A robot rides on 51 mm steel heating pipes, and its plastic wheels need a soft, gripping tread.
- The wheel's rim is an 88 mm cylinder, 56 mm wide, between a guide flange and a 94 mm lip. The rim has twelve radial holes, 6 mm across and 5 mm deep, in a ring 9 mm from the flange.
- The axle must run 50 mm above the top of the pipe.
- Load on one wheel: up to 515 N, on a narrow patch, since the pipe is round.
- Drive and brake torque: up to 32 N m, both ways. The tread must never creep round the rim.
- Pipes are wet and up to 60 °C.
- Two hundred are needed a year; one mould is allowed.

Grip on wet steel calls for an elastomer, and the narrow contact on a round pipe for a tough one. I take TPU of 90 Shore A, moulded straight onto the finished wheel, which stands in the mould as its core. It must be a polyether grade: warm water breaks the polyester ones down. A separate ring would have to be stretched over the lip and glued.

The axle height fixes the outside at 100 mm, so the wall is 6 mm. The tread fills the full 56 mm between flange and lip, and the lip keeps it from walking off sideways.

I don't rely on the melt sticking to the rim. It fills the twelve holes and forms pegs 6 mm thick and 5 mm long. At 32 N m they share 32 / 0.044 = 727 N, or 61 N each, which is 2.1 MPa in shear. The tread itself is a plain cylinder without grooves.

The part in build123d (millimetres):

```python
"""Tyre."""

from functools import cache
from build123d import *

TREAD_D = 100
TREAD_W = 56
FLANGE_W = 11
TYRE_SEAT = 88
TYRE_PEG = (6, 5)
TYRE_PEGS = 12
TYRE_PEG_Z = 20
RIGHT = (1, 0, 0)
STANDING, HANGING = (Align.CENTER, Align.CENTER, Align.MIN), (Align.CENTER, Align.CENTER, Align.MAX)
CUT = Mode.SUBTRACT


def facing(at, way, across=None):
    """A place whose z points the given way."""
    return Plane(origin=at, z_dir=way, x_dir=across).location


def rod(d, z0, z1, at=((0, 0),), mode=Mode.ADD):
    with Locations(*[(x, y, z0) for x, y in at]):
        Cylinder(d / 2, z1 - z0, align=STANDING, mode=mode)


LIP_Z = FLANGE_W + TREAD_W
PEGS = [Rot(0, 0, 360 * k / TYRE_PEGS) * facing((TYRE_SEAT / 2, 0, TYRE_PEG_Z), RIGHT) for k in range(TYRE_PEGS)]


@cache
def make_tyre():
    """Polyurethane of 90 Shore A. Its pegs carry drive and brake torque into the wheel.

    z = 0 is the back of the wheel's flange; the tread starts at the flange's face, 11 above it.
    """
    with BuildPart() as tyre:
        rod(TREAD_D, FLANGE_W, LIP_Z)
        rod(TYRE_SEAT, FLANGE_W, LIP_Z, mode=CUT)
        with Locations(*PEGS):
            Cylinder(TYRE_PEG[0] / 2, TYRE_PEG[1], align=HANGING)
    return tyre.part


result = make_tyre()
```
